This piece closes the foot end of a hydraulic cylinder and joins it to its pivot eye. Along the cylinder from the pivot's axis, the steel eye ends in a flat at 27.5 mm, about 40 mm wide, and the steel tube begins at 42 mm; the tube is 80 outside and 70 inside. The end of the retracted rod comes to 47.5 mm, and a 6 mm oil port in the tube wall is centred at 57 mm; neither may be fouled. Oil reaches 230 bar, so the end carries 88 kN. A product has four such cylinders, which makes 600 pieces a year.

Pressure tries to blow this end off, so it is a solid disc welded to both neighbours. S355 welds well to the eye and the tube, and a sawn slug needs only turning.

The neighbours leave 14.5 mm between eye and tube. A spigot adds 5 mm inside the bore and ends at 47 mm, short of the rod and the port. Taken as a clamped plate 19.5 mm thick, the disc sees 0.75 × 23 × 35² / 19.5² = 56 MPa, even without the eye's support.

The spigot is 69.6 mm, which centres the tube for welding and leaves 0.4 mm to slide in. Its rim has a 1 mm chamfer. On the other face the disc tapers from 80 to 70 mm over 5 mm, which opens room round the eye for its weld.

The weld to the tube needs room too: if a square edge met the tube's square end flush, a weld laid over that closed seam couldn't be relied on to reach through the 5 mm wall. So this edge has a 4 mm bevel at 45°, from 80 mm down to 72 mm at the shoulder, which leaves a 1 mm land for the tube to stand on. The weld melts through the land and fills the bevel.

The model, in OpenSCAD:

```openscad
// Cylinder base. z = 0 is the eye's flat, 27.5 mm from the pivot's axis, and z runs toward the tube.

$fn = 96;

weld_gap = 0.4;
tube_d = 80;
bore = 70;
base_t = 14.5;
base_spigot = 5;
base_bevel = 4;  // for the weld to the tube, which stands on the 1 mm land that is left

spigot = bore - weld_gap;

// A turned solid about z from its half section, given as [diameter, z].
module revolved(points) {
    rotate_extrude()
        polygon([for (p = points) [p[0] / 2, p[1]]]);
}

revolved([
    [0, 0],
    [tube_d - 10, 0],
    [tube_d, 5],
    [tube_d, base_t - base_bevel],
    [tube_d - 2 * base_bevel, base_t],
    [spigot, base_t],
    [spigot, base_t + base_spigot - 1],
    [spigot - 2, base_t + base_spigot],
    [0, base_t + base_spigot]
]);
```
